Behind the rotor of a servo motor lie loops of 2 mm power leads and 0.9 mm thermostat leads, slack left over from soldering. Something must keep them off the riveted rotor, which turns at 3,000 rpm. The space to close is a ring between the bearing hub, 48 mm across, and the six inner coil heads, whose inner radius is 47 mm. Between these heads are six openings, about 9 mm wide, which run out to the outer coil heads at a radius of 54.5 mm. Four posts with M3 threads stand in it on a 74 mm circle, at 90 degrees to each other, all at one height. The nearest rivet head turns 7.5 mm ahead of the posts. The part lies beside windings that may reach 140 °C before the motor trips, and it must not conduct. 20,000 are wanted each year.

The gap is flat and round and the load is only the push of a few leads, so I close it with a washer of sheet. PET film faced with aramid paper insulates and stands the heat beside the windings.

The outside is 92, which leaves 1 mm to the inner coil heads. The bore of 48.5 leaves less than 0.5 round the hub. A 2 mm lead passes neither gap, but a 0.9 mm lead passes the outer one. In the six openings between the inner heads the guard's edge stands 8.5 mm short of the outer heads, and there any of the leads passes. So the guard does not keep the leads off the rotor by itself, and it can't fill the openings, because the wires that join the coils are laced across most of them. I therefore ask the stator's designer for a band of the same laminate, 0.5 thick, 13 wide and 294 long, sprung out against the inside of the inner heads from the stator's iron to the back of the heads, with its ends butted on one head, and held by the winding's varnish. The rotor, 91 across, goes in through it with 1 mm to spare all round. The motor needs both guard and band. The band bridges the openings and leaves 0.5 mm round the guard, or 0.7 at most with the 0.2 of play at its screws, which stops a 0.9 mm lead too. At 1 thick the guard takes little of the 7.5 mm before the rivets, and room remains for the screw heads.

Four 3.4 holes on the 74 circle match the posts. With no bends and no close fits, a steel-rule die cuts it in one stroke, and that die is cheap enough for 20,000 a year.

CAD program (FreeCAD, mm):

```python
"""Lead guard. Closes the ring between bearing hub and coil heads; with a band inside the heads, no lead's slack reaches the rotor."""

import math

import FreeCAD as App
import Part
from FreeCAD import Vector

METRIC = {2.5: (0.45, 2.05, 2.9), 3: (0.5, 2.5, 3.4), 4: (0.7, 3.3, 4.5), 5: (0.8, 4.2, 5.5), 8: (1.25, 6.8, 9)}
GUARD_D = 92  # 0.5 clear all round inside the stator's band, whose bore is 93
GUARD_BORE = 48.5
GUARD_T = 1
GUARD_M = 3
BASE_PCD = 74

guard = Part.makeCylinder(GUARD_D / 2, GUARD_T)
guard = guard.cut(Part.makeCylinder(GUARD_BORE / 2, GUARD_T))
for i in range(4):
    a = math.radians(45 + 90 * i)
    pos = Vector(BASE_PCD / 2 * math.cos(a), BASE_PCD / 2 * math.sin(a), 0)
    guard = guard.cut(Part.makeCylinder(METRIC[GUARD_M][2] / 2, GUARD_T, pos))

result = guard
Part.show(result)
```
